The shelf roofs the motor room of an underground drilling rig and carries the equipment above it. 40 are needed a year.

Positions are in mm: forward of the tail's outer face, then right (+) or left (−) of the centre line.

- Six posts, 60 square, tapped M16: 1,220, 670 and 40; ±560.
- Oil tank, about 520 kg full, four M12 bolts: 720 and 140; ±485.
- Starter box, about 300 kg, four M12 bolts: 1,515 and 915; −450 and −50.
- Hung below by two M10 screws 70 apart, fore and aft: filter at 1,050, +420; selector valve at 800, −522.
- Tank valves with 130 mm flanges pass through at 660, +330 and 330, −370.
- A 38 mm return hose passes at 930, +420, and power and control cables near 1,110, +230.
- M10 earth screw: 1,030, +110.
- Hood and side panels end 600 from the centre line.
- The hood screws to two bars, 30 wide and 40 high, welded on top: from 610 to 110; ±577.
- Rock may fall on the hood.

One flat plate does this job: S355, 25 mm thick, 1,540 × 1,200 mm, laser-cut. Posts stand only along its sides, so it spans 1,120 mm with no ribs in the way of the hoses below. Tank and starter weigh about 8 kN. Even as a line load at mid-span, that is 8 × 1.12 / 4 = 2.2 kN m on 160 cm³ of gross section, or about 14 MPa.

The thickness also serves the threads. The M12 bolts of tank and starter screw straight into the plate, so nobody has to hold nuts inside the motor room. Filter and selector hang on screws put in from above, through 11 mm holes.

The tank valves get 155 mm openings, which leave 12.5 mm round their flanges. The return hose has a 90 mm hole. The cables share a 380 × 130 mm window with 40 mm corner radii, and its edges are broken because hands and cable sheaths meet them.

The part in FreeCAD (millimetres):

```python
"""Shelf. x runs rearward, with the tail's outer face at x = 2730; +y is right, and z = 0 is the middle of the thickness."""

import math
import FreeCAD as App
import Part
from FreeCAD import Vector


def polar(r, angle, centre=(0, 0)):
    return centre[0] + r * math.cos(math.radians(angle)), centre[1] + r * math.sin(math.radians(angle))


def shifted(points, by):
    return [(x + by[0], y + by[1]) for x, y in points]


BOTH = (-1, 1)
CLEAR = {3: 3.2, 4: 4.5, 5: 5.5, 6: 6.6, 8: 9, 10: 11, 12: 13.5, 16: 17.5, 20: 22}  # ISO 273
EDGE_BREAK, HAND_OPENING = 0.4, 80  # chamfer on the cut edges that a hand meets, and the smallest round hole that gets it
HALF = 600
SKIRT_T = 10
REAR = 2720
SHELF_FRONT = 1220
SHELF_T = 25
POST_XS = (1510, 2060, 2690)
POST_Y = 560
TANK_X = 2300
TANK_BOLTS = [(x, y) for x in (-290, 290) for y in (-485, 485)]
SUCTION = (-230, 330)
DRAIN, EARTH_AT = (100, -370), (1700, 110)
PORT_PAD_D = 130
STARTER_AT, STARTER_BOLTS = (1515, -250), [(x, y) for x in (-300, 300) for y in (-200, 200)]
FILTER_AT = (1680, 420)
SELECTOR_AT = (1930, -522)
UNIT_PITCH = 70
SHELF_CORNERS = (SHELF_FRONT - 30, -HALF, REAR + SKIRT_T, HALF, 15)
SHELF_WINDOW = (1620, 230, 380, 130, 40)


def pair(pitch, centre=(0, 0), angle=0):
    return [polar(s * pitch / 2, angle, centre) for s in BOTH]


def panel(x0, y0, x1, y1, r, t=SHELF_T):
    """A plate between two corners, with rounded corners and its mid-plane at z = 0."""
    box = Part.makeBox(x1 - x0, y1 - y0, t, Vector(x0, y0, -t / 2))
    return box.makeFillet(r, [e for e in box.Edges if e.BoundBox.ZLength > t / 2])


def window(x, y, w, h, r):
    return panel(x - w / 2, y - h / 2, x + w / 2, y + h / 2, r, 2 * SHELF_T)


def holes(d, *centres):
    return [Part.makeCylinder(d / 2, 2 * SHELF_T, Vector(x, y, -SHELF_T)) for x, y in centres]


def openings(face, least):
    """A plate's windows, slots and hand holes, without its bolt and pin holes."""
    inner = [wire for wire in face.Wires if not wire.isSame(face.OuterWire)]
    return [wire for wire in inner if len(wire.Edges) > 1 or 2 * wire.Edges[0].Curve.Radius >= least]


def break_edges(part, least=HAND_OPENING):
    """Chamfers the outline and the openings on both faces of a plate."""
    faces = [face for face in part.Faces if abs(face.CenterOfMass.z) > SHELF_T / 2 - 0.01]
    edges = [edge for face in faces for wire in (face.OuterWire, *openings(face, least)) for edge in wire.Edges]
    return part.makeChamfer(EDGE_BREAK, edges)


# Roofs the motor room and carries tank, starter and hood
part = panel(*SHELF_CORNERS)
part = part.cut([
    *holes(CLEAR[16], *[(x, s * POST_Y) for x in POST_XS for s in BOTH]),
    *holes(12, *shifted(TANK_BOLTS, (TANK_X, 0)), *shifted(STARTER_BOLTS, STARTER_AT)),
    *holes(CLEAR[10], *pair(UNIT_PITCH, FILTER_AT), *pair(UNIT_PITCH, SELECTOR_AT)),
    *holes(PORT_PAD_D + 25, *shifted([SUCTION, DRAIN], (TANK_X, 0))),
    *holes(90, (1800, 420)),  # return line
    window(*SHELF_WINDOW),  # cables
    *holes(10, EARTH_AT),
])

result = break_edges(part)
Part.show(result)
```
